At the foot of each drone leg a strut meets a skid, and this piece holds them together for good. Put the datum where their axes cross. The skid is a tube 16 mm across with a 0.6 mm wall; it runs straight through, fore and aft. The strut, 20 mm across and also 0.6 mm thick, comes down at a right angle to it. Foam pads keep the skid's axis 12.5 mm above hard ground, and your piece should not touch down before they do. The worst landing puts 90 N upward on the skid, 227 mm ahead of the strut, so the joint sees about 20 N m fore and aft. Wet grass, gravel and road salt. Two go on each aircraft, which makes 240 a year.

Both tubes are too thin to weld or thread, so they are bonded into bores with 0.1 mm of room for the adhesive. I mill the piece from 6061-T6 and anodise it.

The skid passes through a barrel 21 mm across and 24 long. That leaves 2.45 mm of wall and stays 2 mm off the ground when the pads touch. The strut's bore starts 11 mm above the skid's axis and is 31 mm deep, which spreads the 20 N m along the bond. Nearly 3 mm of metal remains between the bores.

The strut's socket is 24 mm across. In fore-and-aft bending it sees about 20,400 / 690 mm³ = 30 MPa. A cross hole of 4.2 mm, for a bushed bolt that backs up the bond, runs sideways, through the walls where this bending is nil. Two flats, 23 mm apart, seat the bolt's head and nut. The bores' mouths are chamfered, so the tubes do not scrape off the adhesive.

CAD program (CadQuery, mm):

```python
"""Tee. The skid is bonded in along x, the strut along z."""

import math
import cadquery as cq

BUSH_HOLE = 4.2
BOND = 0.1
SKID_D = 16
STRUT_D = 20
TEE_D, TEE_BARREL, TEE_L, TEE_SEAT, TEE_BOLT, TEE_FLATS = 24, 21, 42, 11, 19, 23


def tangent(point, centre, radius, side):
    """Where a line from the point touches the circle."""
    dx, dy = point[0] - centre[0], point[1] - centre[1]
    a = math.atan2(dy, dx) + side * math.acos(radius / math.hypot(dx, dy))
    return centre[0] + radius * math.cos(a), centre[1] + radius * math.sin(a)


def tee_side():
    """Seen along the skid: the barrel, and the flats of the strut's socket."""
    corner = (TEE_FLATS / 2, TEE_SEAT)
    x, y = tangent(corner, (0, 0), TEE_BARREL / 2, -1)
    return (
        cq.Workplane("YZ")
        .moveTo(x, y)
        .lineTo(*corner)
        .lineTo(corner[0], TEE_L)
        .lineTo(-corner[0], TEE_L)
        .lineTo(-corner[0], TEE_SEAT)
        .lineTo(-x, y)
        .threePointArc((0, -TEE_BARREL / 2), (x, y))
        .close()
    )


around_socket = (
    cq.Workplane("XY", origin=(0, 0, TEE_SEAT))
    .rect(2 * TEE_D, 2 * TEE_D)
    .circle(TEE_D / 2)
    .extrude(TEE_L)
)

tee = tee_side().extrude(TEE_D / 2, both=True).cut(around_socket)
for plane, x in (("YZ", TEE_D / 2), ("ZY", -TEE_D / 2)):
    tee = tee.copyWorkplane(cq.Workplane(plane, origin=(x, 0, 0))).cskHole(
        SKID_D + BOND, SKID_D + 0.9, 90, depth=TEE_D / 2
    )
tee = (
    tee.copyWorkplane(cq.Workplane("XY", origin=(0, 0, TEE_L)))
    .cskHole(STRUT_D + BOND, STRUT_D + 0.9, 90, depth=TEE_L - TEE_SEAT)
    .copyWorkplane(cq.Workplane("XZ", origin=(0, -TEE_D / 2, TEE_BOLT)))
    .hole(BUSH_HOLE)
)

result = tee
```
